The electronics housing of a vacuum gauge plugs onto the sensor's steel shank, and this part joins the two: it guides, stops, locks and earths the housing. Measure from the shank's end face. The shank is 27.95 mm in diameter with a 25 mm hollow end that must stay open for a connector; the end's outer edge has a 0.5 mm chamfer. On its underside are a 3.3 mm keyway, running 13.8 mm forwards from the end, and a 90 degree conical seat 22.2 mm forwards. A magnet unit ends 25.2 mm forwards. The housing's 2.5 mm front plate has its front face 19 mm forwards, with a 32 mm hole and four 3.4 mm holes on a 19 mm radius, 30 degrees above and below the horizontal. Contacts first touch 6.8 mm before home, and must be lined up by then. A hand may push with 100 N across the housing, 73 mm behind the end face. 3,000 a year.

The side load wants a long bearing. A ring ahead of the plate has only 6 mm, so I add a 31.9 mm spigot that passes through the plate to the shank's end. The 28 mm bore then bears over 23.5 mm, and its more loaded rear edge takes 100 x 97/23.5 = 410 N.

I turn it from 6061 tube and anodise it black, with the faces towards shank and plate left bare for earthing. The ring is 44 mm across and has four M3 threads for screws from inside the housing. A 1 mm lip, bored 25.5 mm, stops on the shank's end and leaves the hollow open.

A 3 mm hole in the spigot, 8.5 mm from the end face, takes a driven pin that enters the keyway 10 mm before home, ahead of the contacts. The lock screw's M3 thread lies 22 mm forwards, 0.2 mm behind its seat, so the cone pulls the lip home.

The model, in CadQuery:

```python
"""Collar. Its spigot runs on into the housing and bears on the shank to its end.

z = 0 is the ring's front face, 25 mm ahead of the shank's end face; +Z points to the rear and -Y down.
"""

from math import cos, radians, sin
import cadquery as cq

NECK_D = 28
EDGE = 0.3
FIT, GAP = 0.05, 0.2  # the spigot's play in the plate, on each side; room at each end of the magnet unit
BODY_L = 61
SLEEVE_L = 25 - GAP
SLEEVE_AT = 11
COLLAR_D, COLLAR_L = 44, 6
COLLAR_AT = SLEEVE_AT + SLEEVE_L + GAP
COLLAR_DEEP, COLLAR_LEAD, STOP_D, STOP_T = BODY_L - COLLAR_AT, 1, 25.5, 1  # its bore ends at a lip
SPIGOT_D, BOLT_R, BOLT_ANGLES = 32, 19, (30, 150, 210, 330)
BOLTS = [(BOLT_R * cos(radians(a)), BOLT_R * sin(radians(a))) for a in BOLT_ANGLES]
M3 = 3
GUIDE_D = 3
GUIDE_AT = 52.5


def from_below(radius, z):
    """On the underside of a round piece, facing out."""
    return cq.Workplane("XZ", origin=(0, -radius, z))


spigot = (
    cq.Workplane("XY")
    .circle(SPIGOT_D / 2 - FIT)
    .extrude(COLLAR_DEEP + STOP_T)
    .faces(">Z")
    .edges()
    .chamfer(EDGE)
)
guide_hole = from_below(SPIGOT_D / 2, GUIDE_AT - COLLAR_AT).circle(GUIDE_D / 2).extrude(-SPIGOT_D / 2)
screw_hole = from_below(COLLAR_D / 2, COLLAR_L / 2).circle(M3 / 2).extrude(-COLLAR_D / 2)

collar = (
    cq.Workplane("XY")
    .circle(COLLAR_D / 2)
    .extrude(COLLAR_L)
    .edges("%CIRCLE")
    .chamfer(EDGE)
    .union(spigot)
    .faces("<Z")
    .workplane()
    .cboreHole(STOP_D, NECK_D, COLLAR_DEEP)
    .faces("<Z")
    .edges(cq.selectors.RadiusNthSelector(0))
    .chamfer(COLLAR_LEAD)
    .faces("<Z")
    .workplane()
    .pushPoints(BOLTS)
    .hole(M3)
    .cut(guide_hole)
    .cut(screw_hole)
)

result = collar
```
